This part presses the end of a toothed belt into its anchor on a robot's vertical arm. The belt is 60 mm wide with 12.7 mm pitch and has teeth on both faces. Its web is 1.4 mm thick, and its teeth are 2.3 mm high and 6 mm wide at the root. The anchor's flat face is 84 mm wide, and its grooves hold seven teeth. Measured from the start of the clamping area, the first tooth is at 8.35 mm. M6 threads lie at 12, 46 and 80 mm, 36 mm to each side of the belt's middle. The drive pulls with up to 1,790 N. A sheet cap leaves 16 mm above the anchor's face, screw heads included. Each robot has two, so 240 are made a year.

A smooth cover would only keep the belt down, and seven teeth would carry all the pull. This belt has outer teeth too, so the cover has seven grooves of its own. If both sides share evenly, each tooth carries 1,790 / 14 = 128 N.

The grooves are 6.4 mm wide and 2.5 mm deep, which leaves 0.2 mm round a tooth. Between them and the anchor runs a channel 64 mm wide and 1.4 mm deep, exactly the belt's web. The two 10 mm rims therefore seat metal to metal, and the six M6 screws clamp without crushing the belt.

The plate is 84 × 91 mm and 9 mm thick. That leaves 5.1 mm of steel over the grooves and room for low screw heads under the cap. The grooves and channel are milled from one side of an S235 block, which is then zinc-plated.

CAD program (build123d, mm):

```python
"""Column anchor cover. Its grooves take the belt's outer teeth, and its two rims seat on the anchor.

x runs along the belt, and the clamping area starts at x = 46; y = 0 is the belt's middle, z = 0 the anchor's face.
"""

from build123d import *

CLEAR = {3: 3.4, 4: 4.5, 5: 5.5, 6: 6.6, 8: 9, 10: 11, 12: 13.5}


def grid(first, second):
    return [(a, b) for a in first for b in second]


def about(middle, half):
    return middle - half, middle + half


BELT_H = dict(pitch=12.7, land=0.7, back=3, tooth=2.3, root=6, tip=4.4, double=True, grip=89, screws=(58, 92, 126), idler=80)
COLUMN_BELT_WIDE = 60
ANCHOR_TAIL = 48
ANCHOR_RIM = 12
TOOTHED_COVER = 9
TOOTH_PLAY, GROOVE_R = 0.2, 2.2
AXIS = {"X": Vector(1, 0, 0), "Y": Vector(0, 1, 0), "Z": Vector(0, 0, 1)}
CUT = Mode.SUBTRACT
BELOW = (Align.CENTER, Align.CENTER, Align.MAX)


def way(name):
    return AXIS[name[1]] * (1 if name[0] == "+" else -1)


def point(axis, level, a, b):
    return {"X": (level, a, b), "Y": (a, level, b), "Z": (a, b, level)}[axis]


def on(side, level, points, seat=Pos()):
    """Places on a face that looks toward side ("+Z", "-X", ...); the points give its other two coordinates."""
    x_dir = AXIS["Y" if side[1] == "X" else "X"]
    return [seat * Plane(point(side[1], level, *p), x_dir, way(side)).location for p in points]


def outline(axis, level, corners):
    """A sketch square to an axis; a corner's third number is its radius."""
    with BuildSketch({"X": Plane.YZ.offset(level), "Y": Plane.XZ.offset(-level), "Z": Plane.XY.offset(level)}[axis]) as sketch:
        Polygon(*[c[:2] for c in corners], align=None)
        for a, b, radius in (c for c in corners if len(c) > 2 and c[2]):
            fillet(sketch.vertices().sort_by_distance((a, b, 0))[0], radius)
    return sketch.sketch


def oblong(first, second, radius=0):
    return [(first[0], second[0], radius), (first[1], second[0], radius), (first[1], second[1], radius), (first[0], second[1], radius)]


def prism(axis, span, corners, mode=Mode.ADD):
    extrude(outline(axis, span[0], corners), amount=span[1] - span[0], dir=AXIS[axis], mode=mode)


def drill(places, d, deep):
    with Locations(*places):
        Cylinder(d / 2, deep, align=BELOW, mode=CUT)


def anchor_screws(belt, wide):
    return grid(belt["screws"], about(0, (wide + ANCHOR_RIM) / 2))


def anchor_grooves(belt, wide):
    middles = [ANCHOR_TAIL + (k + 0.5) * belt["pitch"] for k in range(round(belt["grip"] / belt["pitch"]))]
    return [oblong(about(x, belt["root"] / 2 + TOOTH_PLAY), about(0, wide / 2 + 2), GROOVE_R) for x in middles]


def anchor_outline(belt, wide, start):
    return oblong((start, ANCHOR_TAIL + belt["grip"]), about(0, wide / 2 + ANCHOR_RIM), 2)


COVER_CHANNEL = oblong((ANCHOR_TAIL - 14, ANCHOR_TAIL + BELT_H["grip"] + 12), about(0, COLUMN_BELT_WIDE / 2 + 2), 9)

web = 2 * BELT_H["land"]
with BuildPart() as cover:
    prism("Z", (0, TOOTHED_COVER), anchor_outline(BELT_H, COLUMN_BELT_WIDE, ANCHOR_TAIL - 2))
    prism("Z", (0, web), COVER_CHANNEL, CUT)
    for groove in anchor_grooves(BELT_H, COLUMN_BELT_WIDE):
        prism("Z", (web, web + BELT_H["tooth"] + TOOTH_PLAY), groove, CUT)
    drill(on("+Z", TOOTHED_COVER, anchor_screws(BELT_H, COLUMN_BELT_WIDE)), CLEAR[6], TOOTHED_COVER)

result = cover.part
```
